- Purpose: to stiffen a long cantilevered forearm from below, and to brace the corner where a tube hangs from its end.
- Datum: the elbow axis at x = 0, and the forearm's underside at z = 0.
- The forearm is steel box tube, 90 × 90 × 4 mm. Its flat underside runs from x = -88 to 1,496 mm. A stop post, 40 mm in diameter, is welded into it at x = 207 mm, with its end flush.
- The hanging tube is 68 mm in diameter, centred at x = 1,450 mm. The side toward the elbow is free for 450 mm down.
- The two tubes are welded together, and that bead stands in the corner.
- Bending in the forearm: 2.8 kN m near the elbow, falling toward the end.
- The operator pushes the load with up to 200 N, 1.1 m below the forearm.
- It must add little mass. 60 are needed each year, painted with the arm.

A deep, thin plate on edge adds the most stiffness for its mass. This one is 9.5 mm S355, cut by laser in one piece and welded under the forearm. At 36 mm deep it raises the section's second moment from 1.65 to 2.77 million mm⁴, 68 % more. Its lower edge sees about 69 MPa just beyond the elbow axis, where it reaches full depth.

At the far end the same plate turns down the hanging tube as a leg 26 mm wide, to 270 mm below the forearm. A 200 N push at 1.1 m is 220 N m, which the leg's length turns into a pair of forces of about 0.8 kN. The inner corner has a 70 mm radius, since a sharp one would gather stress.

The elbow end slopes from 4 to 36 mm deep over 52 mm, and the leg's tip is cut off at 45°, so stiffness doesn't stop suddenly at a weld. A 6 mm corner cut clears the bead between the tubes. The keel has no such cut over the stop post, so the bead there is ground flush before the keel goes on.

The model, in FreeCAD:

```python
"""Keel, drawn lying flat: y here is the brief's z, and the plate's thickness runs along z."""

import math

import FreeCAD as App
import Part
from FreeCAD import Vector

T10 = 9.53
FOREARM_L = 1450
KEEL_H = 36
KEEL_LEG = 26
KEEL_DROP = 270
DROP_D = 68
CORNER_R = 70

end = FOREARM_L - DROP_D / 2

# inner corner between the keel and its leg
centre = Vector(end - KEEL_LEG - CORNER_R, -KEEL_H - CORNER_R, 0)
arc_start = centre + Vector(0, CORNER_R, 0)
arc_mid = centre + Vector(CORNER_R * math.sqrt(0.5), CORNER_R * math.sqrt(0.5), 0)
arc_end = centre + Vector(CORNER_R, 0, 0)
corner = Part.Arc(arc_start, arc_mid, arc_end).toShape()

sides = Part.makePolygon([
    arc_end,
    Vector(end - KEEL_LEG, 22 - KEEL_DROP, 0),
    Vector(end - 4, -KEEL_DROP, 0),
    Vector(end, -KEEL_DROP, 0),
    Vector(end, -6, 0),
    Vector(end - 6, 0, 0),
    Vector(-32, 0, 0),
    Vector(-32, -4, 0),
    Vector(20, -KEEL_H, 0),
    arc_start,
])

outline = Part.Wire([corner] + sides.Edges)
keel = Part.Face(outline).extrude(Vector(0, 0, T10))

result = keel
Part.show(result)
```
